Inside the control console of a drill rig, two hydraulic valve blocks hang below the lever valves. They need a support across the console's open side.

- The console's shell is a U of 3 mm sheet, 384 mm wide outside. The support is welded to its two free edges.
- Both blocks are 68 mm wide, 100 mm high and 150 mm deep, and present a flat face to the support, in the plane of the shell's free edges. One is centred on the console, the other 72 mm to one side.
- Each has two M10 threads, 40 mm apart and 20 mm deep, 20 mm below its top.
- With an accumulator on one, screwed into that face 80 mm below the block's top, they weigh about 15 kg together, and steel pipes join them above.
- Hoses enter the console below the blocks, so the opening should stay free there.
- The deck shakes while drilling.
- 120 supports a year.

Fifteen kilograms on a 384 mm span bend the support with only about 14 N m, so stiffness against shaking and an easy weld matter more than strength.

A flat bar of S235, 40 mm high and 8 thick, stands on edge across the opening. Even with the whole weight in the middle it sees about 7 MPa in bending. That weight lies 75 mm behind the bar and also twists it with about 11 N m, half to each end: another 7 MPa or so, in shear. Without help from the pipes, the blocks' far ends would sink by about 0.3 mm. It is 400 mm long and overlaps the shell by 8 mm on each side, which gives a fillet weld to both sheet edges without exact fitting.

At 40 mm high, with its holes on the centreline, it ends level with the blocks' tops and covers less than half their height. The hoses keep the opening below.

The four 11 mm holes lie at −20, 20, 52 and 92 mm from the middle, in line with the blocks' threads. They are medium clearance for M10, so that the blocks can settle to their pipes before the screws are tightened. The laser cuts outline and holes together.

CAD program (CadQuery, mm):

```python
"""Valve bar, drawn lying flat: x runs along it from its middle, y points up in the console, and z = 0 is the face against shell and blocks."""

import cadquery as cq

CLEAR = {8: 9, 10: 11, 12: 13.5, 16: 17.5, 20: 22, 24: 26, 30: 33}  # ISO 273 medium holes
CONSOLE_W = 400
BANK_SECTIONS = 8
BANK_PITCH = 36
SECTION = {name: k for k, name in enumerate(("near track", "far track", "rotation", "fast feed", "slow feed", "chuck", "clamp", "tilt"))}  # of the lever valve above the blocks, in order along x
VALVE_BLOCKS = {"Feed selector": ("fast feed", "slow feed"), "Grip interlock": ("chuck", "clamp")}  # each hangs under its two sections, on a bar across the console's open side
BLOCK_SCREWS = 40
VALVE_BAR = (40, 8)
SIDES = (-1, 1)


def grid_of(dx, dy, nx=2, ny=2):
    return [((i - (nx - 1) / 2) * dx, (j - (ny - 1) / 2) * dy) for i in range(nx) for j in range(ny)]


def plate(length, width, thickness, holes=(), diameter=0):
    """A rectangular plate or bar, standing on z = 0."""
    part = cq.Workplane("XY").box(length, width, thickness, centered=(True, True, False))
    if holes:
        part = part.faces(">Z").workplane(origin=(0, 0, 0)).pushPoints(holes).hole(diameter)
    return part


BANK_X = [x for x, _ in grid_of(BANK_PITCH, 0, BANK_SECTIONS, 1)]
BLOCK_X = {name: sum(BANK_X[SECTION[section]] for section in sections) / 2 for name, sections in VALVE_BLOCKS.items()}
VALVE_BAR_HOLES = [(x + side * BLOCK_SCREWS / 2, 0) for x in BLOCK_X.values() for side in SIDES]

result = plate(CONSOLE_W, *VALVE_BAR, VALVE_BAR_HOLES, CLEAR[10])
```
